A robot's end stop is a steel block, 60 mm wide and 70 long, that slides in a straight way between two buffers. A 25 mm pin stands up from its middle. Your part closes the way from above and keeps the block from tipping when the pin is struck.

Datum: the block's mid position; y along the way. The pin travels up to 85 mm either way. The seat is an iron casting, 126 × 404 mm, with M10 threads at (±42, ±60) and (±42, ±186). A reducer of 372 mm diameter turns about a vertical axis at x = 235. The striking pin passes 11 mm above the seat.

When struck, the block lifts one end against your part with 22 kN, at about y = ±37. Oil mist; 200 a year.

What looks like a dust cover is a hold-down plate. The block's end pushes up on the two lips beside the pin's slot, 11 kN on each. The middle of a lip lies 20 mm inside the screw line, so it bends with 220 N·m. If about 50 mm of plate shares that, 10 mm thickness gives 6 × 220,000 / (50 × 10²) = 264 MPa. S235 would yield, so I take S355. The plate can't grow thicker, for the striking pin already clears it by only 1 mm.

The slot is 28 mm wide, 3 more than the pin, and its end centres lie 170 mm apart for the full travel. The outline is 118 × 400 mm, just inside the seat. A shallow arc of 189 mm radius is cut from one long edge and leaves 3 mm to the turning reducer.

It is a flat piece with plain 11 mm holes, so laser cutting finishes it, and paint keeps off rust.

The model, in OpenSCAD:

```openscad
// Dog cover.

$fn = 96;

CLEAR_M10 = 11;
J1_REDUCER_FRONT_D = 372;  // the case before the flange
STOP_R = 235;
DOG_TRAVEL = 37;
DOG_STROKE = 48;
DOG_COVER_T = 10;
STOP_PIN_D = 25;
TOWER_W = 126;
TOWER_L = 404;
DOG_COVER_SPOTS = [[42, 60], [42, 186]];  // first quadrant

// Repeats the children at the points of the first quadrant and their mirror images.
module quartered(points) {
    for (p = points, u = [-1, 1], v = [-1, 1])
        translate([u * p[0], v * p[1]])
            children();
}

module rounded_rectangle(width, length, r) {
    offset(r = r)
        square([width - 2 * r, length - 2 * r], center = true);
}

// A slot along y.
module slot(centers, width) {
    hull()
        for (y = [-1, 1] * centers / 2)
            translate([0, y])
                circle(d = width);
}

module cover() {
    linear_extrude(height = DOG_COVER_T)
        difference() {
            rounded_rectangle(TOWER_W - 8, TOWER_L - 4, 12);
            translate([STOP_R, 0])
                circle(d = J1_REDUCER_FRONT_D + 6, $fn = 360);
            slot(2 * (DOG_TRAVEL + DOG_STROKE), STOP_PIN_D + 3);
            quartered(DOG_COVER_SPOTS)
                circle(d = CLEAR_M10);
        }
}

cover();
```
